Design the tube that joins a robot's elbow housing to its roll reducer; 800 a year. The datum is the elbow's front face.

- Elbow: 170 mm bore, twelve M10 threads and one 8 mm dowel on a 210 mm circle.
- An 85 × 13 mm bearing starts 10 mm behind the datum and needs 0.3 mm of end float. A 62 × 8 mm lip seal follows it. The shaft in the seal is 45 mm.
- A 130 mm sealing disc, 12 mm thick, sits at 407 to 419 mm.
- The reducer's flange seats at 471 mm. Its 150 mm body reaches 38 mm back into the tube, and sixteen M8 hold it on a 172 mm circle.
- The grease room between disc and reducer needs an M10 × 1 vent. A small pointer is held near the front by two M4, 22 mm apart.

The elbow drive can bend the tube with 5,400 N m. Every kilogram here loads two joints. The tube must pass a 320 mm square opening.

Weight at the end of an arm decides the material: A356, sand-cast round a core and heat-treated to T6. Patterns suit 800 a year, and the core leaves the long hollow that the shaft needs.

The outside steps from about 160 mm at the elbow to 143 near the front. At the step it is 145 mm outside and about 126 inside, the thinnest section. There 5,400 N m gives 5.4 × 10⁶ / 128,600 = 42 MPa, which is low for this alloy.

Both ends are turned, as they carry everything that must run true. The rear has a 236 mm flange, 19 mm thick, and a 10 mm spigot. Its bearing seat is 13.3 mm deep, which gives the float, and the seal's seat lies beyond. The front widens to a 188 mm bell, so the M8 threads have metal round them, and is bored in steps for reducer and disc. Cast pads carry the vent and the pointer, so that only a small spot at the vent needs facing.

The part in CadQuery (millimetres):

```python
"""Forearm tube, along +X. The datum, the elbow's front face, is at x = 195, so a place in the brief is x - 195."""

import math
import cadquery as cq

PITCH = {4: 0.7, 8: 1.25}
CLEARANCE = {10: 11}
STOCK = 3
LEAD_IN = 0.5
EASY = 0.1
SLIDING = 0.02
PLUG_M, PLUG_PITCH, PLUG_DEPTH = 10, 1, 10
PLUG_BOSS, SPOT_STOCK = 22, 2
EDGE_BREAK, LAND_RUN_OUT = 0.5, 1

ALONG_X = cq.Plane.named("YZ")
REDUCER_BODY = 150
TUBE_X = 195
BELL_X = 666
TUBE_SPIGOT, TUBE_FLANGE_D, TUBE_FLANGE_T, BELL_D = 170, 236, 19, 188
MARK = cq.Plane((642, -96, 0), (1, 0, 0), (0, -1, 0))
TUBE_VENT = cq.Plane((621, 96, 0), (1, 0, 0), (0, 1, 0))
END_FLOAT = 0.3  # of the bearing, along its seat
SEAL_PLATE_D, SEAL_PLATE_X = 130, (602, 614)  # the wall that keeps the grease at the roll reducer
TUBE_SKIN = [(0, 182), (176, 182), (176, 192), (TUBE_FLANGE_D, 192), (TUBE_FLANGE_D, 216, -2), (162, 222, -12), (158, 392, -3), (145, 396, -3), (143, 598, -20),
             (186, 624, -14), (BELL_D, BELL_X + STOCK), (0, BELL_X + STOCK)]
TUBE_ROOM = [(0, 170), (52, 170), (52, 214), (138, 216, -14), (136, 380, -30), (123, 400, -30), (121, 614, -10), (143, 629), (143, 690), (0, 690)]
TUBE_REAR = [(240, TUBE_X), (TUBE_SPIGOT - EASY, TUBE_X), (TUBE_SPIGOT - EASY, 185, 1), (85 + SLIDING, 185, 1), (85 + SLIDING, 198 + END_FLOAT),
             (76, 198 + END_FLOAT), (76, 201), (62, 201, LEAD_IN), (62, 210), (50, 210)]
TUBE_LAND = (188, 240, TUBE_X + TUBE_FLANGE_T, 6)  # under the screw heads: inside, outside, place, width
TUBE_FRONT = [(192, BELL_X), (REDUCER_BODY, BELL_X, 1), (REDUCER_BODY, 626), (138, 626), (138, SEAL_PLATE_X[1] + 1), (SEAL_PLATE_D, SEAL_PLATE_X[1] + 1, 1),
              (SEAL_PLATE_D, SEAL_PLATE_X[0]), (116, SEAL_PLATE_X[0])]


def outline(points):
    """A closed outline through (x, y) corners; a third figure chamfers the corner, or rounds it if negative. The first corner is sharp."""
    spots = [cq.Vector(p[0], p[1]) for p in points]
    wire = cq.Workplane("XZ").moveTo(spots[0].x, spots[0].y)
    for k in range(1, len(points)):
        p, size = spots[k], points[k][2] if len(points[k]) > 2 else 0
        if not size:
            wire = wire.lineTo(p.x, p.y)
            continue
        back, on = (spots[k - 1] - p).normalized(), (spots[(k + 1) % len(spots)] - p).normalized()
        half = back.getAngle(on) / 2
        leg = size if size > 0 else -size / math.tan(half)
        start, end = p + back * leg, p + on * leg
        wire = wire.lineTo(start.x, start.y)
        if size > 0:
            wire = wire.lineTo(end.x, end.y)
        else:
            crown = p + (back + on).normalized() * (size - size / math.sin(half))
            wire = wire.threePointArc((crown.x, crown.y), (end.x, end.y))
    return wire.close()


def spin(profile, plane=cq.Plane.named("XY")):
    """Revolves (diameter, z) corners about the plane's normal."""
    body = outline([(p[0] / 2, *p[1:]) for p in profile]).revolve(360, (0, 0), (0, 1))
    return cq.Workplane(obj=body.val().moved(plane.location))


def turn_end(profile, beyond):
    """What lies between a turned end's profile and the place beyond it."""
    return spin([(0, beyond), (profile[0][0], beyond), *profile, (0, profile[-1][1])], ALONG_X)


def turn_land(inside, outside, x, width):
    """The land under a flange's screw heads; its step runs out at 45 degrees."""
    return spin([(outside, x), (inside, x), (inside, x + width - LAND_RUN_OUT), (inside - 4 * LAND_RUN_OUT, x + width + LAND_RUN_OUT),
                 (outside, x + width + LAND_RUN_OUT)], ALONG_X)


def point(drill, angle=140):
    """The length of a drill's point."""
    return drill / 2 / math.tan(math.radians(angle / 2))


def tapped(m, pitch, depth, workplane):
    """Tapped holes at the workplane's spots, each with its drilled pilot."""
    drill, floor = m - pitch, depth + 2 * pitch
    tool = spin([(0, 0), (m, 0), (m, -depth), (drill, -depth), (drill, -floor), (0, -floor - point(drill))]).val()
    return workplane.eachpoint(lambda loc: tool.moved(loc), True)


# cast skin, with the pad for the mark and the boss for the grease plug
mark_pad = (
    cq.Workplane(MARK)
    .workplane(offset=-16)
    .placeSketch(cq.Sketch().rect(46, 30).vertices().fillet(4))
    .extrude(16, taper=5)
    .faces("<Y")
    .edges()
    .fillet(1.5)
)
plug_boss = spin([(0, -22), (PLUG_BOSS + (22 + SPOT_STOCK) / 8, -22), (PLUG_BOSS, SPOT_STOCK, -2), (0, SPOT_STOCK)], TUBE_VENT)
tube = spin(TUBE_SKIN, ALONG_X).union(mark_pad).union(plug_boss)

# cored room and turned ends
tube = (
    tube.cut(spin(TUBE_ROOM, ALONG_X))
    .cut(turn_end(TUBE_REAR, 170))
    .cut(turn_end(TUBE_FRONT, 680))
    .cut(turn_land(*TUBE_LAND))
)

# screws of the reducer's case, flange screws, and the mark's screws
case_spots = cq.Workplane("YZ", origin=(BELL_X, 0, 0)).polarArray(172 / 2, 180 / 16, 360, 16)
flange_holes = (
    cq.Workplane("YZ", origin=(TUBE_X, 0, 0))
    .polarArray(210 / 2, 180 / 12, 360, 12)
    .circle(CLEARANCE[10] / 2)
    .extrude(TUBE_FLANGE_T)
)
mark_spots = cq.Workplane(MARK).pushPoints([(-11, 0), (11, 0)])
tube = (
    tube.cut(tapped(8, PITCH[8], 20, case_spots))
    .cut(flange_holes)
    .cut(tapped(4, PITCH[4], 6, mark_spots))
)

# dowel hole, reamed to the floor
dowel_plane = cq.Plane((TUBE_X, 0, 105), (0, 1, 0), (-1, 0, 0))
tube = tube.cut(spin([(0, 0.5), (8, 0.5), (8, -8.5), (7.8, -8.5), (0, -8.5 - point(7.8, 118))], dowel_plane))

# spot face, thread and passage for a grease plug
tube = (
    tube.cut(cq.Workplane(TUBE_VENT).circle((PLUG_BOSS + 2) / 2).extrude(SPOT_STOCK))
    .cut(tapped(PLUG_M, PLUG_PITCH, PLUG_DEPTH, cq.Workplane(TUBE_VENT).pushPoints([(0, 0)])))
    .cut(spin([(0, 0), (5, 0), (5, -30), (0, -30 - point(5))], TUBE_VENT))
)

# the broken outer edges of the flange and the bell
tube = tube.edges("%CIRCLE").edges(cq.selectors.RadiusNthSelector(-1)).chamfer(EDGE_BREAK)
tube = tube.faces(">X").edges("%CIRCLE").edges(cq.selectors.RadiusNthSelector(-1)).chamfer(EDGE_BREAK)

result = tube
```
